The battery tray under a drone's belly is an open-ended channel, 84 mm wide and 52 mm deep, hung beneath a flat plate. Close its front end and carry the pilot's camera there. Measured forward from the tray's end and down from the plate, two 3.4 mm holes in the plate lie 22 mm forward and 35 mm either side of centre, for 2.9 x 9.5 mm tapping screws from above; the plate is 2 mm thick and its edge, which the cover must not pass, is 48 mm forward. The camera body is 26 mm wide, 22 high and 20 deep, with a 14 mm lens standing 4 mm out of its face and M2 threads 10 mm either side; its axis is 35 mm down, and its cable rises through the plate 14 mm forward. Spray and rotor wash reach it. Sixty a year.

Sixty covers don't pay for a mould, so this one is sintered in PA12 and dyed black. It is a box with 2 mm walls, open at the top against the plate and at the back against the tray, so the camera goes in from behind and its cable leaves upward. The outer edges are rounded to 6 mm. It starts 0.4 mm ahead of the tray to allow for tolerance, and ends 44 mm forward, inside the plate's edge.

Two posts, 12 x 8 mm and 12 mm tall, grow out of the side walls under the plate's holes. The screws reach 7.5 mm into their 2.3 mm pilots.

The camera bolts against the back of a 28 x 20 mm recess, 1.5 mm deep, whose floor keeps the full 2 mm. With its face 3.5 mm behind the front, the lens stands only 0.5 mm out, through a 14.5 mm hole. Two 2.4 mm holes pass its screws.

The model, in build123d:

```python
"""Nose cover. The pilot camera looks out of a rectangular recess.

Forward is -y and up is +z: the tray ends at y = -98, and the plate's underside is at z = 287.
"""

from build123d import *

CLEAR = {2: 2.4, 2.5: 2.9, 3: 3.4, 4: 4.5}  # ISO 273, medium
TAPPING_PILOT = 2.3
LOWER_Z = 287
SKIN, LAP = 2, 0.4
KEEL_W, KEEL_Z, KEEL_END, KEEL_EDGE = 84, 235, 142, 6
NOSE_SCREWS = [(35, -120), (-35, -120)]
FPV_Z = 252
FPV_SCREWS = 10
FPV_RECESS, FPV_DEPTH = (28, 20), 1.5
TRAY_L = 196


def rod(d, start, end, mode=Mode.ADD):
    way = Vector(end) - Vector(start)
    add(Solid.make_cylinder(d / 2, way.length, Plane(Vector(start), z_dir=way)), mode=mode)


def bore(d, start, end):
    rod(d, start, end, Mode.SUBTRACT)


def holes(points, d, z0, z1):
    with Locations(*[(x, y, (z0 + z1) / 2) for x, y in points]):
        Cylinder(d / 2, abs(z1 - z0), mode=Mode.SUBTRACT)


def block(size, z0, z1, r=0, at=(0, 0), mode=Mode.ADD):
    """A rectangle with corners of radius r, from one height to another."""
    with BuildSketch(Plane((*at, min(z0, z1)))) as plan:
        RectangleRounded(*size[:2], r) if r else Rectangle(*size[:2])
    extrude(plan.sketch, amount=abs(z1 - z0), mode=mode)


def keel_end():
    """Closes the keel; open toward the tray and the plate."""
    back = TRAY_L / 2 + LAP
    for inset, mode in ((0, Mode.ADD), (SKIN, Mode.SUBTRACT)):
        with BuildPart(mode=Mode.PRIVATE) as shape:
            block((KEEL_W - 2 * inset, KEEL_END - back - inset), KEEL_Z + inset, LOWER_Z, at=(0, -(KEEL_END + back - inset) / 2))
            fillet([e for e in shape.edges() if e.center().Z < LOWER_Z - 0.01 and e.center().Y < -back - 0.01], KEEL_EDGE - inset)
        add(shape.part, mode=mode)
    for x, y in NOSE_SCREWS:
        block((12, 8), LOWER_Z - 12, LOWER_Z, 3, (x, y))
    holes(NOSE_SCREWS, TAPPING_PILOT, LOWER_Z - 12, LOWER_Z)


face = Plane.XZ.offset(KEEL_END)
with BuildPart() as nose:
    keel_end()
    with BuildSketch(face.offset(-SKIN / 2)):
        with Locations((0, FPV_Z)):
            RectangleRounded(FPV_RECESS[0] + 2 * SKIN, FPV_RECESS[1] + 2 * SKIN, 2)
    extrude(amount=-SKIN / 2 - FPV_DEPTH)
    with BuildSketch(face):
        with Locations((0, FPV_Z)):
            RectangleRounded(*FPV_RECESS, 2)
    extrude(amount=-FPV_DEPTH, mode=Mode.SUBTRACT)
    for x, d in ((0, 14.5), (FPV_SCREWS, CLEAR[2]), (-FPV_SCREWS, CLEAR[2])):
        bore(d, (x, -KEEL_END, FPV_Z), (x, SKIN + FPV_DEPTH - KEEL_END, FPV_Z))

result = nose.part
```
